Each of the two axles of a toy tank carries a wheel at both ends and one drive gear, and turns at about 67 rpm. From the tank's middle plane, flanged bushes of 3.6 mm bore lie from 25 to 29 mm on both sides, the gear (bore 3.69 mm) takes its place from 6.2 to 12.7 mm on one side, and each wheel's hub runs from 29.4 to 51.2 mm, with a 3.55 mm guiding bore up to 41.2 mm and a 2.59 mm gripping bore beyond. The gear can bring 0.23 N m, shared by the wheels, and a fall puts 88 N on each tread, 34.4 mm out; 200,000 axles are needed a year.

Everything here is a step on a round wire, so the axle is cold headed from 3.5 mm C45 steel, with no chips. A fall bends the thin ends most, where the wheels' grip begins: 88 N × 6.8 mm / 1.73 mm³ ≈ 350 MPa, which this cold-drawn wire bears.

Both ends are extruded down to 2.6 mm. The shoulders, 82.4 mm apart, stop the wheels as they are pressed on, so 0.4 mm stays free between each hub and its bush without any gauge.

The gear's seat is upset to 3.7 mm, so the gear slides freely along the wire and grips only over its last 6.5 mm. A collar 4.9 mm across and 0.8 mm thick stops it. Seat and ends are knurled after heading to carry the torque. The axle is 102 mm long, which keeps its ends 0.2 mm inside the hubs, and both ends have 0.3 mm chamfers.

The model, in build123d:

```python
"""Axle."""

from build123d import *

AXLE_D, TIP_D, AXLE_L = 3.5, 2.6, 102
WHEEL_Y = 30.5
DOME_TOP = 19.8
SPOKE_H = 0.9
HUB_TOP = DOME_TOP + SPOKE_H
HUB_GRIP = 10  # each wheel is pressed home on the axle's shoulder, which leaves 0.8 of end float
AXLE_GEAR_FROM = 6.2
AXLE_GEAR_TO = 12.7
SEAT_RISE, COLLAR_RISE, COLLAR_T = 0.2, 1.4, 0.8  # a gear passes freely along the wire, and is pressed on a raised seat up to a collar
POINT = 0.3  # the chamfer on both ends


def stepped(steps):
    """The half section of a headed wire, from (diameter, from, to) along it; both ends are pointed."""
    (r0, z0), *middle, (r1, z1) = [(d / 2, z) for d, start, end in steps for z in (start, end)]
    return [(0, z0), (r0 - POINT, z0), (r0, z0 + POINT), *middle, (r1, z1 - POINT), (r1 - POINT, z1), (0, z1)]


AXLE_SHOULDER = WHEEL_Y + HUB_TOP - HUB_GRIP
AXLE_COLLAR = AXLE_GEAR_TO + COLLAR_T
AXLE_STEPS = [(TIP_D, -AXLE_L / 2, -AXLE_SHOULDER), (AXLE_D, -AXLE_SHOULDER, AXLE_GEAR_FROM), (AXLE_D + SEAT_RISE, AXLE_GEAR_FROM, AXLE_GEAR_TO),
              (AXLE_D + COLLAR_RISE, AXLE_GEAR_TO, AXLE_COLLAR), (AXLE_D, AXLE_COLLAR, AXLE_SHOULDER), (TIP_D, AXLE_SHOULDER, AXLE_L / 2)]
steps = AXLE_STEPS

with BuildPart() as wire:
    with BuildSketch(Plane.XZ):
        Polygon(*stepped(steps), align=None)
    revolve(axis=Axis.Z)

result = wire.part
```
